Each motor pod on the drone needs two capacitors close to its speed controller, and they don't fit inside the pod. Design the housing that holds them underneath.

Datum: rotor axis and arm axis, x outward, z up. The pod's underside is at z -10.5, with M3 threads at (-38, ±15). Inboard of x -44.5 the pod's arm clamp hangs down to z -20.5. Between pod and housing lies a foam gasket that should end up 1 mm thick. The capacitors are 10 mm across and 12.5 mm long. They stand at (-35.5, ±5.1), and their leads go up into the pod.

A round lid, 77 mm across and with its flat underside at z -16.5, covers the rest of the pod. It will be notched round your part and bonded to it. On the rear pods a spray head that is tilted up by hand comes to rest against the housing. Expect rain, mist and hosing, and 400 pieces a year.

I make this a small closed tub in sintered nylon: 17 x 39 mm in plan and 15.5 mm deep, not counting its two stops. No mould is needed, and the thick walls cost little extra.

Both capacitors stand in one well of 10.6 x 20.8 mm, which leaves 0.3 mm round them for glue. The floor is 2 mm thick. The walls along the two long sides are 3.2 mm, stiff enough for the spray head to rest against. The lower edge is rounded to 1.5 mm.

The two screws sit outside the well. Round each, a 5.6 mm stop rises 1 mm through the gasket and meets the pod. The screws therefore pull up solid, and the foam keeps its set thickness as long as the stops are not crushed. Each has 15.6 mm² of nylon, which at 45 MPa yields under about 700 N, and an M3 screw pulls that hard at some 0.4 N m. Tighten them to 0.25 N m above the torque that turns them in. Their heads sink into 6 mm recesses, 6.5 mm deep.

CAD program (OpenSCAD, mm):

```openscad
// Capacitor cover.

$fn = 96;
eps = 0.01;

CLEAR_3 = 3.4;
POD_H = 21;
POD_TOP = POD_H / 2;
POD_GASKET_SET = 1;
POD_STOP_D = 5.6;
COVER_FROM = -44;
COVER_TO = -27;
COVER_W = 39;
COVER_H = 16.5;
COVER_SCREWS = [[-38, -15], [-38, 15]];
COVER_R = 3.5;
COVER_FILLET = 1.5;
CAPACITOR_D = 10;
CAPACITOR_X = -35.5;
CAPACITOR_Y = [-5.1, 5.1];
HEAD_D = 6;

function span(size, middle = 0) = [middle - size / 2, middle + size / 2];

LID_TOP = -POD_TOP - POD_GASKET_SET;
CAPACITOR_WELL = [
    span(CAPACITOR_D + 0.6, CAPACITOR_X),
    span(2 * CAPACITOR_Y[1] + CAPACITOR_D + 0.6)
];
CAPACITOR_Z = -POD_TOP - COVER_H + 2;
COVER_SEAT = -POD_TOP - 10;

top = LID_TOP;
bottom = -POD_TOP - COVER_H;

// A block between two x, two y and two z, with its upright edges rounded.
module slab(xs, ys, zs, radius) {
    translate([0, 0, zs[0]])
        linear_extrude(zs[1] - zs[0])
            offset(r = radius)
                translate([xs[0] + radius, ys[0] + radius])
                    square([xs[1] - xs[0] - 2 * radius, ys[1] - ys[0] - 2 * radius]);
}

// An upright post with its bottom edge filleted.
module rounded_post(r, h, fillet) {
    steps = $fn / 4;
    rotate_extrude()
        polygon(concat(
            [[0, h], [0, 0]],
            [for (i = [0 : steps])
                let (a = -90 + 90 * i / steps)
                [r - fillet + fillet * cos(a), fillet + fillet * sin(a)]],
            [[r, h]]
        ));
}

module cover_body() {
    ys = span(COVER_W);
    hull()
        for (x = [COVER_FROM + COVER_R, COVER_TO - COVER_R],
             y = [ys[0] + COVER_R, ys[1] - COVER_R])
            translate([x, y, bottom])
                rounded_post(COVER_R, top - bottom, COVER_FILLET);
}

difference() {
    union() {
        cover_body();
        for (p = COVER_SCREWS)
            translate([p[0], p[1], top - 1])
                cylinder(d = POD_STOP_D, h = -POD_TOP - top + 1);
    }

    slab(CAPACITOR_WELL[0], CAPACITOR_WELL[1], [CAPACITOR_Z, top + eps], 3);

    for (p = COVER_SCREWS)
        translate([p[0], p[1], bottom - eps]) {
            cylinder(d = CLEAR_3, h = -POD_TOP - bottom + 2 * eps);
            cylinder(d = HEAD_D, h = COVER_SEAT - bottom + eps);
        }
}
```
